In an AGV a ball screw raises this piece, which carries a turning load plate and its drive. Sizes from the screw's axis, x rearward. 300 a year.
- Ball nut from below: body 28, four M5 on 38.
- Guide rods from below at (0, ±75): spigots 20 across, 11.5 long, clamped by washers.
- Slewing bearing on top, on the axis: outer ring 95, eight M4 on 83. The inner ring, 66 across, must turn free.
- Gearbox from below at (-60, -45): pilot 26, four M4 on 34.
- Gear guard on top: M4 at (27, -64) and (-27, 64).
- Zero switch: M8 x 1 at (53, 0).
- Four M5 screws further down, on a 58 circle, are fitted through this piece.
- Fixed switches look at its rear edge from x 67.
- Hole circles start at 45°, the 83 at 22.5°, the 58 at 0°.
- Load: 1.1 kN down and 85 N m of tilt.

Screw, rods, bearing and pinion must keep their distances from one another, so one flat plate carries them all: 12 mm 6061, laser-cut, with every seat and hole machined in one set-up. At 12 it is half a millimetre thicker than the rods' spigots are long, so the washers clamp the plate.

The outline is drawn round its load points: two wings to the rods, a nose round the gearbox, and a straight rear edge at x 66, 1 mm from the switches. Fore-and-aft tilt twists the wings. Half of 85 N m on a width of about 86 gives 42,500 / (86 x 12² / 3), about 10 MPa.

A register, 95 across and 2 deep, centres the bearing's outer ring, which sets the gear's distance from the pinion. A relief of 70, another 1 deep, keeps the inner ring off the plate. Four 9 mm holes on the 58 circle pass the heads and driver of the screws below. The zero switch has its thread in the plate.

The model, in FreeCAD:

```python
"""Carriage."""

import FreeCAD as App
import Part
from FreeCAD import Vector
from math import cos, radians, sin

CARRIAGE_T = 12
CARRIAGE_REAR = 66
REGISTER = 2
CENTRE_NUT_PCD = 38
CENTRE_NUT_D = 28
CENTRE_HOUSING_PCD = 58
ROD_Y = 75
ROD_SPIGOT = 20
SLEW = (35, 95, 15)
SLEW_OUTER_PCD = 83
SLEW_HOLES = 8
SLEW_RELIEF = (70, 1)
PINION_AT = (-60, -45)
GUARD_SCREW = (27, 64)
SMALL_PILOT = 26
SMALL_PCD = 34
ZERO_X = 53
SWITCH_THREAD = (8, 1)
CLEAR = {3: 3.4, 4: 4.5, 5: 5.5, 6: 6.6, 8: 9, 10: 11}
SIDES = (-1, 1)


def circle_of(pcd, count, start=0, centre=(0, 0)):
    turns = [radians(start + 360 * k / count) for k in range(count)]
    return [(centre[0] + pcd / 2 * cos(t), centre[1] + pcd / 2 * sin(t)) for t in turns]


def holes(points, d):
    """Through holes along z."""
    return [Part.makeCylinder(d / 2, CARRIAGE_T + 2, Vector(x, y, -1)) for x, y in points]


RODS = [(0, s * ROD_Y) for s in SIDES]
SLEW_FIXINGS = circle_of(SLEW_OUTER_PCD, SLEW_HOLES, 180 / SLEW_HOLES)
GUARD_SCREWS = [(s * GUARD_SCREW[0], -s * GUARD_SCREW[1]) for s in SIDES]

wing, nose = ROD_Y + 18, PINION_AT[0] - 23
outline = [(CARRIAGE_REAR, -35), (CARRIAGE_REAR, 35), (18, wing), (-18, wing), (-58, 35), (nose, -22), (nose, PINION_AT[1] - 26), (-18, -wing), (18, -wing)]
profile = Part.makePolygon([Vector(x, y, 0) for x, y in outline + outline[:1]])
part = Part.Face(profile).extrude(Vector(0, 0, CARRIAGE_T))
part = part.makeFillet(12, [e for e in part.Edges if e.BoundBox.ZLength > CARRIAGE_T / 2])

# centres the bearing's outer ring
part = part.cut(Part.makeCylinder(SLEW[1] / 2, REGISTER + 1, Vector(0, 0, CARRIAGE_T - REGISTER)))
# clears its inner ring
relief = REGISTER + SLEW_RELIEF[1]
part = part.cut(Part.makeCylinder(SLEW_RELIEF[0] / 2, relief + 1, Vector(0, 0, CARRIAGE_T - relief)))

drills = holes([(0, 0)], CENTRE_NUT_D)
drills += holes(RODS, ROD_SPIGOT)
drills += holes([PINION_AT], SMALL_PILOT)
drills += holes(circle_of(CENTRE_HOUSING_PCD, 4), CLEAR[8])  # the driver passes to the housing's screws
drills += holes([(ZERO_X, 0)], SWITCH_THREAD[0])
drills += holes(circle_of(CENTRE_NUT_PCD, 4, 45), 5)
drills += holes(circle_of(SMALL_PCD, 4, 45, PINION_AT), CLEAR[4])
drills += holes(SLEW_FIXINGS + GUARD_SCREWS, 4)

result = part.cut(drills)
Part.show(result)
```
